Each of 1,200 shafts a year carries one driven wheel of a small skid-turning vehicle. Distances run outward from the tub's side. The drive arrives through a floating ring whose face is at 6.4 mm, with a tongue 4.92 mm wide and 1.8 mm high across its 23.5 mm diameter. The driving sleeve, 14 mm across, and an 8 mm shaft inside it reach on to 17.4 and 20 mm and may lie 0.2 mm off line. Two bearings of 20 mm bore sit at 9.5 to 16.5 and 22.5 to 29.5 mm, with a spacer between. The hub has a 12 mm bore from 29.5 to 41 mm, a 4 x 4 x 10 mm key centred at 34.5 mm, and an M5 end screw that reaches in to 33 mm. Peak torque is 5.8 N m. In a turn the wheel, 44 mm out, carries 78.5 N and a side force of 55 N at 87.5 mm radius.

The shaft has to surround the driving sleeve at one end and hold the hub at the other. A 14.5 mm socket, 21 mm from the tub at its floor, lets the sleeve move by 0.25 mm and still leaves a wall of 2.75 mm under the first bearing.

A 23.5 mm collar stops the inner rings at 9.5 mm. Its face has a slot 5 mm wide and 1.8 mm deep for the tongue, and stands 0.3 mm off the ring. The 20 mm journal is ground to k6 and ends at 29 mm, half a millimetre short, so the hub presses on the bearing and not on the shaft.

The weak section is the 12 mm hub seat. It bends under 78.5 x 15 + 55 x 87.5 = 6.0 N m, about 50 MPa once the key seat and thread are taken out. Only 1 mm of metal lies between those two, so I use C45. The shaft is turned from bar, and slot and key seat are milled.

The model, in FreeCAD:

```python
"""Wheel shaft."""

import FreeCAD as App
import Part
from FreeCAD import Vector

M2, M2_5, M3, M4, M5 = 2, 2.5, 3, 4, 5
PITCH = {M2: 0.4, M2_5: 0.45, M3: 0.5, M4: 0.7, M5: 0.8}
MOTOR_SHAFT_L = 20
MOTOR_SHOULDER_H = 2.4
COUPLING_D, COUPLING_BORE, COUPLING_END_PLAY = 23.5, 14.5, 0.3
DOG_FLANGE_T = 2
RING_T = 2
SLOT_W = 5
SLOT_DEEP = 1.8
RING_AT = MOTOR_SHOULDER_H + DOG_FLANGE_T
BEARING_BORE = 20
BEARING_W = 7
JOURNAL_D = BEARING_BORE + 0.01  # k6, ground
BEARING_1, SPACER_L = 9.5, 6
BEARING_2 = BEARING_1 + BEARING_W + SPACER_L
BEARING_END = BEARING_2 + BEARING_W
SHAFT_START, JOURNAL_END, SHAFT_END = RING_AT + RING_T + COUPLING_END_PLAY, BEARING_END - 0.5, 40.5
HUB_BORE, SOCKET_END = 12, MOTOR_SHAFT_L + 1
KEY = 4
KEY_L = 10
KEY_AT = 34.5
KEY_SEAT = 2.5
SLIP, LEAD_IN = 0.02, 0.5


def turned(outline):
    """A solid of revolution about z, from its half section as (radius, z)."""
    points = [Vector(r, 0, z) for r, z in outline]
    face = Part.Face(Part.makePolygon(points + points[:1]))
    return face.revolve(Vector(0, 0, 0), Vector(0, 0, 1), 360)


SHAFT_OUTSIDE = [
    (COUPLING_D / 2 - LEAD_IN, SHAFT_START), (COUPLING_D / 2, SHAFT_START + LEAD_IN), (COUPLING_D / 2, BEARING_1), (JOURNAL_D / 2, BEARING_1),
    (JOURNAL_D / 2, JOURNAL_END - LEAD_IN), (JOURNAL_D / 2 - LEAD_IN, JOURNAL_END), ((HUB_BORE - SLIP) / 2, JOURNAL_END),
    ((HUB_BORE - SLIP) / 2, SHAFT_END - LEAD_IN), (HUB_BORE / 2 - LEAD_IN, SHAFT_END),
]
SHAFT_TAP_DEEP = 12

core = (M5 - PITCH[M5]) / 2
inside = [
    (M5 / 2, SHAFT_END), (M5 / 2, SHAFT_END - SHAFT_TAP_DEEP), (core, SHAFT_END - SHAFT_TAP_DEEP), (core, SOCKET_END),
    (COUPLING_BORE / 2, SOCKET_END), (COUPLING_BORE / 2, SHAFT_START + LEAD_IN), (COUPLING_BORE / 2 + LEAD_IN, SHAFT_START),
]
shaft = turned(SHAFT_OUTSIDE + inside)

# slot for the coupling's ring
slot = Part.makeBox(2 * COUPLING_D, SLOT_W, SLOT_DEEP, Vector(-COUPLING_D, -SLOT_W / 2, SHAFT_START))
shaft = shaft.cut(slot)

x, r = HUB_BORE / 2 - KEY_SEAT, KEY / 2
low, high = KEY_AT - KEY_L / 2 + r, KEY_AT + KEY_L / 2 - r
keyway = Part.Wire([
    Part.LineSegment(Vector(x, r, low), Vector(x, r, high)).toShape(),
    Part.Arc(Vector(x, r, high), Vector(x, 0, high + r), Vector(x, -r, high)).toShape(),
    Part.LineSegment(Vector(x, -r, high), Vector(x, -r, low)).toShape(),
    Part.Arc(Vector(x, -r, low), Vector(x, 0, low - r), Vector(x, r, low)).toShape(),
])
shaft = shaft.cut(Part.Face(keyway).extrude(Vector(KEY, 0, 0)))

result = shaft.removeSplitter()
Part.show(result)
```
